A tracked robot chassis carries its battery on the hull's flat 2 mm steel floor, and this part must keep the pack from sliding sideways on slopes and in knocks of 2.5 g. The pack weighs 5.8 kg and measures 220 mm across, 140 mm fore and aft and 120 mm high, with edges rounded to 3 mm; a strap already holds it down and fore and aft, and two cross members leave 150 mm of free floor between them. The hull is closed but may get damp, the pack must lift straight out, and 60 are needed a year.

A knock of 2.5 g pushes the pack sideways with 5.8 × 2.5 × 9.81 = 142 N. Two upright lips are enough, so I fold one strip of 2 mm mild steel into a shallow channel: laser-cut, two bends, no tooling. It can be welded to the steel floor.

The lips stand 221 mm apart inside, which gives the pack 0.5 mm a side. They are 20 mm high, low enough to leave the pack easy to grip. If the whole push came at a lip's top edge, 18 mm above the base, the bend would see 142 × 18 / (120 × 2² / 6) = 32 MPa.

The inner bend radius of 2 mm is smaller than the pack's rounded edge, so the pack sits flat. The channel is 120 mm long, which leaves 15 mm to each cross member for welding.

The part in CadQuery (millimetres):

```python
"""Battery tray."""

import cadquery as cq

SHEET, BEND_R = 2, 2
BATTERY = (220, 140, 120)
BATTERY_LIP = 20
BATTERY_PLAY = 0.5

inner_width = BATTERY[0] + 2 * BATTERY_PLAY
length = BATTERY[1] - 20

inside = (
    cq.Workplane("XY", origin=(0, 0, SHEET))
    .box(inner_width, length, BATTERY_LIP - SHEET, centered=(True, True, False))
    .faces("<Z")
    .edges("|Y")
    .fillet(BEND_R)
)

tray = (
    cq.Workplane("XY")
    .box(inner_width + 2 * SHEET, length, BATTERY_LIP, centered=(True, True, False))
    .faces("<Z")
    .edges("|Y")
    .fillet(BEND_R + SHEET)
    .cut(inside)
)

result = tray
```
